The shell is the back and sides of a thin electric guitar body; a carved top closes it. Datum: the top's crown at the bridge end of the scale, y toward the neck, z up.

- Top glued on a rim at z = -12. Two 6 mm dowels at (-26,195) and (9,-182) enter 13 mm.
- Neck: shoulder at y = 250; tenon 35.9 mm wide, from y = 180, down to z = -30, end corners 6.5 mm radius, 4.2 mm fillets where it meets the shoulder.
- Two 9.9 mm soundposts at (±22,-5) stand in the back.
- Access plate, a 185 x 64 x 1.5 mm slot shape, flush in the back at (103,-54), turned 18°; four 2 x 10 wood screws at (±27,±45) from its centre.
- Jack with 12 mm bush clamps an 11 mm wall near (135,-161).
- Strap screws, 3.5 x 30, through buttons 11.5 mm high, near (-94,258) and (0,-195).
- Right-hand player reaches frets to y = 188; 470 N string pull; whole guitar 2.9 kg.
- Body at most 55 mm deep, 400 mm wide.
- 400 a year.

Low mass calls for a hollow, while the neck, strap and jack need solid wood. One ash blank, routed from both sides, gives both without joints between sides and blocks.

The sides are 8 mm and the back 5 mm, with the back's outside at z = -46. The neck block leaves up to 16 mm beside the tenon, less than 10 mm at the shoulder, and 10 mm beyond its end. Strap screws get blocks of 25 mm radius, and the jack a flat 11 mm wall. Cavity corners of 10.5 mm admit a 20 mm cutter.

Soundposts sit in sockets 2 mm deep, which leaves 3 mm of back. The access recess leaves only 3.5 mm, too little for a 10 mm screw, so four bosses 14 mm across rise inside. Two of them stand only 7 mm and about 15 mm from the side, so a 6 mm cutter that reaches 29 mm below the rim must clear those gaps. The opening is 12.5 mm smaller than the plate all round.

A waist fits the player's leg, and a treble cutaway frees the hand at the high frets. The back edge is rounded 4 mm.

The part in FreeCAD (millimetres):

```python
"""Shell."""

from math import sin, tan
import FreeCAD as App
import Part
from FreeCAD import Vector

SHOULDER, TAIL = 250, -195
CORNERS = [(-27.2, 270, 0), (-27.2, 225, 16), (-94, 259, 25), (-132, 260, 31), (-136, 200, 130), (-97, 84, 85),
           (-165, -27, 130), (-177, -136, 115), (-68, TAIL, 175), (70, TAIL, 225), (190, -140, 95), (163, -40, 145),
           (97, 69, 80), (136, 164, 48), (130, 198, 29), (111, 204, 0),
           (76, 152, 36), (34, 205, 65), (27.2, 239, 80), (27.2, 270, 0)]  # x, y and radius of each corner
HORN = 15  # the corner at the tip of the cutaway's horn
DEPTH, RIM, BACK, WALL, BACK_ROUND, CAVITY_ROUND = 46, 12, 5, 8, 4, 10.5
TENON_W, TENON_END, TENON_DEPTH, TENON_ROUND, TENON_ROOT = 36, 180, 30, 6.5, 4.2
POST_D, POST_SOCKET, POSTS = 10, 2, [(-22, -5), (22, -5)]
DOWEL_D, DOWEL_L, DOWEL_UP, DOWELS = 6, 20, 7, [(-26, 195), (9, -182)]  # they locate the top on neck block and tail block
ACCESS_L, ACCESS_W, ACCESS_T, ACCESS_LIP, BOSS_D, BOSS_H = 185, 64, 1.5, 12.5, 14, 13
ACCESS = App.Placement(Vector(103, -54, -DEPTH), App.Rotation(Vector(0, 0, 1), 18))
ACCESS_SCREWS = [(x, y) for x in (-27, 27) for y in (-45, 45)]
STRAP_H = 11.5
STRAP_SCREW = 30
SIDE_Z = -26
STRAPS_NEAR, JACK_NEAR = [(-94, 258), (0, TAIL)], (135, -161)
PILOT = 1.4
JACK_D = 12
JACK_WALL = 11


def on_side(x, y):
    """The nearest place on the body's side, and the direction out of it."""
    near = Vector(x, y, 0)
    vertex = Part.Vertex(x, y, 0)
    edge = min(rounded(CORNERS).Edges, key=lambda e: e.distToShape(vertex)[0])
    if isinstance(edge.Curve, Part.Circle):
        center = edge.Curve.Center
        out = (near - center).normalize()
        spot = center + out * edge.Curve.Radius
    else:
        out = edge.tangentAt(edge.FirstParameter).cross(Vector(0, 0, 1))
        spot = near - out * (near - edge.valueAt(edge.FirstParameter)).dot(out)
    return spot, out


def rounded(corners):
    """A closed outline from corners (x, y, radius)."""
    points = [Vector(x, y, 0) for x, y, _ in corners]
    bends = []
    for i, (_, _, r) in enumerate(corners):
        p = points[i]
        if r:
            u = (points[i - 1] - p).normalize()
            v = (points[(i + 1) % len(points)] - p).normalize()
            half = u.getAngle(v) / 2
            start, end = p + u * (r / tan(half)), p + v * (r / tan(half))
            mid = p + (u + v).normalize() * (r / sin(half) - r)
            bends.append((start, mid, end))
        else:
            bends.append((p,))
    edges = []
    for i, bend in enumerate(bends):
        edges.append(Part.LineSegment(bends[i - 1][-1], bend[0]).toShape())
        if len(bend) == 3:
            edges.append(Part.Arc(*bend).toShape())
    return Part.Wire(edges)


def mirrored(corners):
    return [(-x, y, r) for x, y, r in corners[::-1]]


def plan(height, inset=0):
    outline = Part.Face(rounded(CORNERS))
    if inset:
        outline = outline.makeOffset2D(-inset, join=2)
    neck = Part.makeBox(70, 40, height, Vector(-35, SHOULDER, 0))
    return outline.extrude(Vector(0, 0, height)).cut(neck)


def cavity():
    """The hollow, which leaves blocks for the neck, the strap screws and the jack"""
    side = TENON_W / 2 + 16 + CAVITY_ROUND
    reach = SHOULDER - TENON_END + 10 + CAVITY_ROUND
    half = [(side, SHOULDER - reach, 16), (side, SHOULDER + reach, 16)]
    neck = Part.Face(rounded(half + mirrored(half))).extrude(Vector(0, 0, DEPTH))
    core = plan(DEPTH, WALL + CAVITY_ROUND).cut(neck)
    for near in STRAPS_NEAR:
        spot, _ = on_side(*near)
        core = core.cut(Part.makeCylinder(25 + CAVITY_ROUND, DEPTH, spot))
    spot, out = on_side(*JACK_NEAR)
    thick = JACK_WALL + CAVITY_ROUND
    block = Part.makeBox(2 * thick, 70, DEPTH, Vector(-thick, -35, 0))
    block.Placement = App.Placement(spot, App.Rotation(Vector(1, 0, 0), out))
    core = core.cut(block).removeSplitter()
    top = max(core.Faces, key=lambda f: f.CenterOfMass.z)
    return top.makeOffset2D(CAVITY_ROUND).extrude(Vector(0, 0, -DEPTH))


def mortise():
    side, mouth = TENON_W / 2, TENON_W / 2 + TENON_ROOT + 0.5
    half = [(side, TENON_END, TENON_ROUND), (side, SHOULDER, TENON_ROOT), (mouth, SHOULDER, 0), (mouth, SHOULDER + 0.5, 0)]
    return Part.Face(rounded(half + mirrored(half)))


def access_outline(margin=0):
    r, y = ACCESS_W / 2 + margin, (ACCESS_L - ACCESS_W) / 2
    outline = Part.Wire([
        Part.LineSegment(Vector(r, -y, 0), Vector(r, y, 0)).toShape(),
        Part.Arc(Vector(r, y, 0), Vector(0, y + r, 0), Vector(-r, y, 0)).toShape(),
        Part.LineSegment(Vector(-r, y, 0), Vector(-r, -y, 0)).toShape(),
        Part.Arc(Vector(-r, -y, 0), Vector(0, -y - r, 0), Vector(r, -y, 0)).toShape(),
    ])
    outline.Placement = ACCESS
    return Part.Face(outline)


def side_holes():
    """Diameter, depth and places of the holes for the strap screws and the jack."""
    return [(2.5, STRAP_SCREW - STRAP_H + 2, [on_side(*near) for near in STRAPS_NEAR]), (JACK_D + 0.2, JACK_WALL + 1, [on_side(*JACK_NEAR)])]


floor = BACK - DEPTH
slab = plan(DEPTH - RIM).translated(Vector(0, 0, -DEPTH))
part = slab
for x, y in ((0, TAIL), CORNERS[HORN + 2][:2], (0, SHOULDER)):  # the rounds meet in mitres at horn and shoulder
    near = Vector(x, y, -DEPTH)
    edge = min(slab.Edges, key=lambda e: (e.CenterOfMass - near).Length)
    part = part.common(slab.makeFillet(BACK_ROUND, [edge]))

part = part.cut(cavity().translated(Vector(0, 0, floor)))
part = part.cut(mortise().extrude(Vector(0, 0, DEPTH)).translated(Vector(0, 0, -TENON_DEPTH)))
for x, y in POSTS:
    part = part.cut(Part.makeCylinder(POST_D / 2, POST_SOCKET, Vector(x, y, floor), Vector(0, 0, -1)))
for x, y in DOWELS:
    part = part.cut(Part.makeCylinder(DOWEL_D / 2, DOWEL_L - DOWEL_UP, Vector(x, y, -RIM), Vector(0, 0, -1)))

screws = [ACCESS.multVec(Vector(x, y, 0)) for x, y in ACCESS_SCREWS]
for screw in screws:
    part = part.fuse(Part.makeCylinder(BOSS_D / 2, BOSS_H, screw))
part = part.removeSplitter()
for screw in screws:
    part = part.cut(Part.makeCylinder(PILOT / 2, BOSS_H - 2, screw))
part = part.cut(access_outline(0.3).extrude(Vector(0, 0, ACCESS_T)))
part = part.cut(access_outline(-ACCESS_LIP).extrude(Vector(0, 0, BACK)))

for d, depth, places in side_holes():
    for spot, out in places:
        part = part.cut(Part.makeCylinder(d / 2, depth, spot + Vector(0, 0, SIDE_Z), out * -1))

result = part.removeSplitter()
Part.show(result)
```
